In a robot tool changer, a piston with its rod pushes a closely guided, hardened cam down by up to 11 mm, with 1,064 N at 0.7 MPa; 300 a year. Heights count up from the rod's shoulder, on which the cam seats: the cam has a 10 mm recess, 3 mm deep, and an M5 x 16 screw that comes up through it and reaches 4 mm above the shoulder. The rod runs in a 16 mm steel bore with a 16 x 1.8 mm O-ring, the head in a 44 mm anodised cylinder that metal must not rub, with a 39 x 2.5 mm O-ring. With the piston up, a stop lies at 24.7 mm, the lower stop's face at 7.2 mm, and a 12 mm spring stands at 9.2 mm. It also carries a ring magnet, 36 x 28 x 2 mm, read through the cylinder wall from 19.7 mm when up.

The stops settle the head: 24.7 − 7.2 − 11 = 6.5 mm thick. I choose 303 stainless because it doesn't divert the magnet's field and resists damp air. Pilot, rod, head and seal groove are turned in one chucking, so they run true to each other.

The head is 43.75 mm, 0.25 mm under the bore, while the 15.9 mm rod has only 0.1 mm of play; rod and cam together guide the piston, so the head stays clear. A 39.8 mm groove squeezes the O-ring from 2.5 to 2.1 mm. The rod's end tapers over 1.5 mm so as not to cut its seal.

The magnet lies 0.2 mm deep in its milled groove, so the lower stop never strikes it. The spring's 12.5 mm pocket runs down inside the rod and leaves a 1.7 mm wall, about 76 mm²: 1,064 / 76 = 14 MPa. Two 3 mm holes in the top take a pin spanner while the M5 screw is tightened.

CAD program (OpenSCAD, mm):

```openscad
// Piston. z = 0 is the rod's shoulder, on which the cam is tightened.

$fn = 96;
eps = 0.01;

MASTER_H = 36;
EDGE = 0.5;
M5 = [5, 0.8, 4.2];
COVER_H = 6;
COVER_SUNK = 0.3;
BORE_D = 44;
SPIGOT_H = 2;
BUMPER_H = 1.2;
COVER_Z = MASTER_H - COVER_SUNK - COVER_H;
PISTON_TOP = COVER_Z - SPIGOT_H - BUMPER_H;
PISTON_D = 43.75;
PISTON_H = 6.5;
ROD_D = 15.9;
PISTON_GROOVE_D = 39.8;  // O-ring 39 x 2.5
PISTON_GROOVE_W = 3.3;
ROD_PILOT_D = 9.97;
ROD_PILOT_L = 2.5;
ROD_LEAD = 1.5;
ROD_TAP_H = 9;
ROD_DRILL_H = 10.3;
SPANNER_D = 3;
SPANNER_H = 2.5;
SPANNER_PCD = 30;
MAGNET_D = 36;
MAGNET_H = 2;
MAGNET_PLAY = 0.2;
MAGNET_GROOVE_W = 8;
SPRING_POCKET_D = 12.5;
SPRING_FOOT_Z = 11;
CAM_TOP_Z = 1.8;

module ring(outer_r, inner_r, h) {
    linear_extrude(h)
        difference() {
            circle(outer_r);
            circle(inner_r);
        }
}

// Holes go down from z = 0.
module hole(d, depth) {
    translate([0, 0, -depth])
        cylinder(d = d, h = depth + eps);
}

module chamfered_hole(d, depth, lead) {
    hole(d, depth);
    translate([0, 0, -lead])
        cylinder(r1 = d / 2, r2 = d / 2 + lead + eps, h = lead + eps);
}

module tapped_hole(thread, tap_depth, drill_depth) {
    hole(thread[0], tap_depth);
    hole(thread[2], drill_depth);
}

r = PISTON_D / 2;
rod = ROD_D / 2;
pilot = ROD_PILOT_D / 2;
top = PISTON_TOP - CAM_TOP_Z;
under = top - PISTON_H;
magnet_r = (MAGNET_D + MAGNET_PLAY) / 2;

// Half the section of the piston, as [radius, z].
section = [
    [0, -ROD_PILOT_L], [pilot - EDGE, -ROD_PILOT_L], [pilot, EDGE - ROD_PILOT_L], [pilot, 0],
    [rod - EDGE, 0], [rod, ROD_LEAD], [rod, under],
    [r - EDGE, under], [r, under + EDGE], [r, top - EDGE], [r - EDGE, top], [0, top]
];

module piston() {
    difference() {
        rotate_extrude()
            polygon(section);

        // O-ring groove
        translate([0, 0, top - PISTON_H / 2 - PISTON_GROOVE_W / 2])
            ring(BORE_D, PISTON_GROOVE_D / 2, PISTON_GROOVE_W);

        // Magnet groove
        translate([0, 0, under - eps])
            ring(magnet_r, magnet_r - MAGNET_GROOVE_W, MAGNET_H + MAGNET_PLAY + eps);

        // Spring pocket
        translate([0, 0, top])
            chamfered_hole(SPRING_POCKET_D, PISTON_TOP - SPRING_FOOT_Z, EDGE);

        // Thread in the rod, drilled upward
        translate([0, 0, -ROD_PILOT_L])
            rotate([180, 0, 0])
                tapped_hole(M5, ROD_TAP_H, ROD_DRILL_H);

        // Spanner holes
        for (a = [0, 180])
            rotate([0, 0, a])
                translate([SPANNER_PCD / 2, 0, top])
                    hole(SPANNER_D, SPANNER_H);
    }
}

piston();
```
